- Seals the bolted cover of an oil-filled transformer tank. The tank has no breather, so air must not get in and oil must not get out.
- Datum: the centre of the tank's mouth, which is 700 × 272 mm.
- It lies on a flat welded steel flange round the mouth, under a flat steel cover.
- Steel bars 6 mm high stand on the flange and stop the cover. Their inner faces form a rectangle of 732 × 304 mm.
- It must neither hang into the mouth nor press against the bars when squeezed.
- The welded flange may be locally uneven.
- Pressure: slight vacuum when cold, 0.05 bar when hot, and 0.5 bar once.
- Touches mineral oil up to about 100 °C. The coldest air is -40 °C.
- The cover comes off only for repair.
- 500 a year.

Between the mouth's edge and the stop bars there is a track 16 mm wide, and the closed gap is 6 mm high. The gasket is a rectangular ring to suit, 10 mm wide and 8 mm thick, with 3 mm free on each side.

Closing the cover squeezes it by 2 mm, a quarter. Rubber keeps its volume, so the strip widens to 10 × 8/6 = 13.3 mm. That still leaves 1.3 mm to the mouth and to the bars.

The thickness also covers an uneven flange. Where the gap is 1 mm too high, the strip is still squeezed by 1 mm, an eighth.

It is cut in one piece, 706 × 278 mm inside and 726 × 298 mm outside, so there is no joint to leak. The corner radii are 3 mm inside and 13 mm outside, which keeps the width at 10 mm round the bend.

Nitrile rubber withstands mineral oil. Its sealing at -40 °C has to be tested. A flat ring of constant thickness is die-cut from sheet.

The part in FreeCAD (millimetres):

```python
"""Cover gasket."""

import FreeCAD as App
import Part
from FreeCAD import Vector

TANK_L, TANK_W = 708, 280
RIM_T = 4
INNER_L, INNER_W = TANK_L - 2 * RIM_T, TANK_W - 2 * RIM_T
GASKET_T, GASKET_W, GASKET_OFFSET = 8, 10, 3


def rounded_box(length, width, height, radius):
    """Box centred on the Z axis, standing on XY, with rounded upright edges."""
    box = Part.makeBox(length, width, height, Vector(-length / 2, -width / 2, 0))
    upright = [e for e in box.Edges if abs(e.CenterOfMass.z - height / 2) < 1e-6]
    return box.makeFillet(radius, upright)


length, width, corner = INNER_L + 2 * GASKET_OFFSET, INNER_W + 2 * GASKET_OFFSET, 3
outer = rounded_box(length + 2 * GASKET_W, width + 2 * GASKET_W, GASKET_T, corner + GASKET_W)
inner = rounded_box(length, width, GASKET_T, corner)
gasket = outer.cut(inner)

result = gasket
Part.show(result)
```
